- Covers a compressor cylinder and carries its two reed valves: intake opening downward, delivery opening upward.
- Datum: four pads on the deck below, z 0, on the cylinder's axis. The pads are 11 mm square on a 70 mm square, with M5 screws through them, about 3 kN each.
- Cylinder sleeve: 70 mm outside, 63.5 mm bore, top rim at z 20.5. A 65 × 1.5 mm O-ring, in a rebate 1.15 mm high round that rim, seals against the ceiling. The screws must clamp it before they load the pads. Cooling air must reach it.
- Piston: rises to z 19.7, but only to z 17.8 within 8 mm of the axis.
- Reeds: 10 mm wide, 0.2 mm thick; M3 screw 19 mm from the port's centre. The screw clamps each reed's root under a keeper 10 mm wide and 1 mm thick, with 1.5 mm corners.
- Head above: intake chamber at −x, delivery at +x. Its silicone gasket, 1.6 mm wide and 1.9 mm high, runs at 37.5 mm radius and across the middle.
- 2.8 bar, air to 180 °C.
- 40,000 a year.

Plate and legs are one A380 die casting, so the ceiling and the leg ends can be milled in the same set-up. Their relation matters most: the legs end 0.04 mm above the pads, so the screws grip the sleeve first. The windows between the legs let air reach the sleeve.

The plate is 5.5 mm thick over the bore. Its thinnest place, where the gasket groove crosses the intake pocket, is 3.2 mm. Even a whole disc of that thickness would see under 40 MPa at 2.8 bar.

Each reed lies in a pocket 0.8 mm deep. At the root it is 10.2 mm wide and stops the reed from turning; round the port it widens to 15 mm for the air. The ports are 7 mm with a 0.2 mm chamfer, leaving a 1.3 mm seat under the reed's edge.

The gasket's groove is 1.5 mm deep, which squeezes it by 21%.

The part in FreeCAD (millimetres):

```python
"""Valve plate. Its top face is z 0, 26 mm above the pads; PAD_Z, CEILING_Z and PLATE_Z are heights above the compressor's shaft."""

import math

import FreeCAD as App
import Part
from FreeCAD import Vector

STOCK = 0.5  # machining stock of the die castings
SEAT_D = 70.2
PAD_Z = 66.5
CEILING_Z = 87
PLATE_Z = 92.5
RECESS, LEG_GAP = 2, 0.04  # the plate takes the sleeve in a recess, and clamps it before its legs bear
PLATE_W = 81
PLATE_L = 83
CORNER_R = 5.5
LEG = 11
SCREW_PITCH = 70
HEAD_SCREWS = [(x * SCREW_PITCH / 2, y * SCREW_PITCH / 2) for x, y in ((-1, -1), (1, -1), (1, 1), (-1, 1))]
PORT_X = 16
GASKET_R, GROOVE_W, GROOVE_H = 37.5, 2.5, 1.5
PLATE_T, PLATE_EDGE, RIB_DROP = PLATE_Z - CEILING_Z, 9, 12.5
REED_L = 19
VALVE_D = 7
SEAT_HOLES = [(0, 3, 0.1), (REED_L, VALVE_D, 0.2)]  # each reed's M3 thread and port: place, diameter, chamfer at both mouths
INTAKE_X, EXHAUST_Y, POCKET_H, POCKET_W, BAY_W = -5, -10, 0.8, 10.2, 15  # the reeds' screws and pockets
KEEPER_W = 10
KEEPER_R = 1.5


def rectangle(width, length, x=0):
    """Corners, counterclockwise, of a rectangle centred on (x, 0)."""
    return [Vector(x + i * width / 2, j * length / 2, 0) for i, j in ((-1, -1), (1, -1), (1, 1), (-1, 1))]


def cross(width, length, arm):
    """Corners, counterclockwise, of a cross with arms of one breadth."""
    w, l, a = width / 2, length / 2, arm / 2
    return [
        Vector(x, y, 0)
        for x, y in (
            (w, -a), (w, a), (a, a), (a, l), (-a, l), (-a, a),
            (-w, a), (-w, -a), (-a, -a), (-a, -l), (a, -l), (a, -a),
        )
    ]


def rounded_wire(corners, radius, inset, z):
    """A right-angled outline with rounded corners, moved inward by inset."""
    arcs = []
    for i, corner in enumerate(corners):
        u = (corners[i - 1] - corner).normalize()
        v = (corners[(i + 1) % len(corners)] - corner).normalize()
        centre = corner + (u + v) * radius + Vector(0, 0, z)
        r = radius - inset if v.cross(u).z > 0 else radius + inset
        arcs.append((centre - v * r, centre - (u + v) * (r / math.sqrt(2)), centre - u * r))
    edges = []
    for i, arc in enumerate(arcs):
        edges.append(Part.Arc(*arc).toShape())
        edges.append(Part.LineSegment(arc[2], arcs[(i + 1) % len(arcs)][0]).toShape())
    return Part.Wire(edges)


def drafted(corners, radius, z, height, angle):
    """A prism from z that narrows along its height; a negative height goes down."""
    inset = abs(height) * math.tan(math.radians(angle))
    wires = [rounded_wire(corners, radius, 0, z), rounded_wire(corners, radius, inset, z + height)]
    return Part.makeLoft(wires, True, True)


def sleeve_ribs(length):
    """Four diagonal ribs that centre the sleeve."""
    profile = rectangle(length, 6, SEAT_D / 2 - 0.2 + length / 2)
    rib = drafted(profile, 1, -PLATE_T - RECESS, -(RIB_DROP - PLATE_T - RECESS), 1.5)
    return [rib.rotated(Vector(0, 0, 0), Vector(0, 0, 1), angle) for angle in (45, 135, 225, 315)]


def gasket_line(width):
    """A band round both chambers, with a bar between them."""
    base = Vector(0, 0, -GROOVE_H)
    band = Part.makeCylinder(GASKET_R + width / 2, GROOVE_H, base).cut(
        Part.makeCylinder(GASKET_R - width / 2, GROOVE_H, base)
    )
    bar = Part.makeBox(width, 2 * GASKET_R, GROOVE_H, Vector(-width / 2, -GASKET_R, -GROOVE_H))
    return band.fuse(bar)


def plate_casting():
    height, foot = PLATE_Z - PAD_Z + 2 * STOCK, PAD_Z - PLATE_Z - STOCK
    plate = drafted(rectangle(PLATE_W, PLATE_L), CORNER_R, STOCK, -height, 0.9)
    arm = SCREW_PITCH - LEG + 1

    # windows, then the cored underside
    windows = drafted(cross(2 * PLATE_W, 2 * PLATE_L, arm), 2, foot, -PLATE_EDGE - foot, 1.5)
    ceiling = -PLATE_T - RECESS
    core = drafted(cross(PLATE_W - 6, PLATE_L - 6, arm), 2, foot, ceiling - foot, 1.5)
    core = core.makeFillet(0.8, [e for e in core.Edges if e.BoundBox.ZMin > ceiling - 0.1])
    plate = plate.cut(windows).cut(core).removeSplitter()

    for rib in sleeve_ribs(11):
        plate = plate.fuse(rib)
    return plate.removeSplitter()


def slot(start, end, width):
    """A slot along y between the centres of its round ends."""
    r = width / 2
    wire = Part.Wire([
        Part.LineSegment(Vector(r, start, 0), Vector(r, end, 0)).toShape(),
        Part.Arc(Vector(r, end, 0), Vector(0, end + r, 0), Vector(-r, end, 0)).toShape(),
        Part.LineSegment(Vector(-r, end, 0), Vector(-r, start, 0)).toShape(),
        Part.Arc(Vector(-r, start, 0), Vector(0, start - r, 0), Vector(r, start, 0)).toShape(),
    ])
    return Part.Face(wire).extrude(Vector(0, 0, POCKET_H))


def reed_pocket(seat):
    """It holds the roots of reed and keeper square, and widens round the port."""
    reach = KEEPER_W - KEEPER_R
    root = slot(KEEPER_W / 2 - reach, KEEPER_W / 2 + reach, POCKET_W)
    bay = slot(KEEPER_W / 2 + BAY_W / 2, REED_L, BAY_W)
    pocket = root.fuse(bay).removeSplitter()
    pocket.Placement = seat
    return pocket


def reed_seats():
    """Where the intake and the exhaust reed lie on the plate: z off the seat, y toward the port."""
    return (
        App.Placement(
            Vector(INTAKE_X, 0, POCKET_H - PLATE_T),
            App.Rotation(Vector(0, -1, 0), Vector(-1, 0, 0), Vector(0, 0, -1), "ZXY"),
        ),
        App.Placement(Vector(PORT_X, EXHAUST_Y, -POCKET_H), App.Rotation()),
    )


leg_l = PLATE_Z - PAD_Z - LEG_GAP
plate = plate_casting()
plate = plate.common(Part.makeBox(PLATE_L, PLATE_L, leg_l, Vector(-PLATE_L / 2, -PLATE_L / 2, -leg_l)))
plate = plate.cut(Part.makeCylinder(SEAT_D / 2, RIB_DROP, Vector(0, 0, -PLATE_T - RIB_DROP)))
plate = plate.cut(gasket_line(GROOVE_W))
for x, y in HEAD_SCREWS:
    plate = plate.cut(Part.makeCylinder(2.75, PLATE_Z - PAD_Z, Vector(x, y, PAD_Z - PLATE_Z)))
for seat in reed_seats():
    plate = plate.cut(reed_pocket(seat))
for y, d, edge in SEAT_HOLES:
    for seat in reed_seats():
        start = seat.multVec(Vector(0, y, -PLATE_T))
        axis = seat.Rotation.multVec(Vector(0, 0, 1))
        plate = plate.cut(Part.makeCylinder(d / 2, 2 * PLATE_T, start, axis))
plate = plate.removeSplitter()
for y, d, edge in SEAT_HOLES:
    mouths = [e for e in plate.Edges if isinstance(e.Curve, Part.Circle) and abs(e.Curve.Radius - d / 2) < 1e-5]
    plate = plate.makeChamfer(edge, mouths)

result = plate
Part.show(result)
```
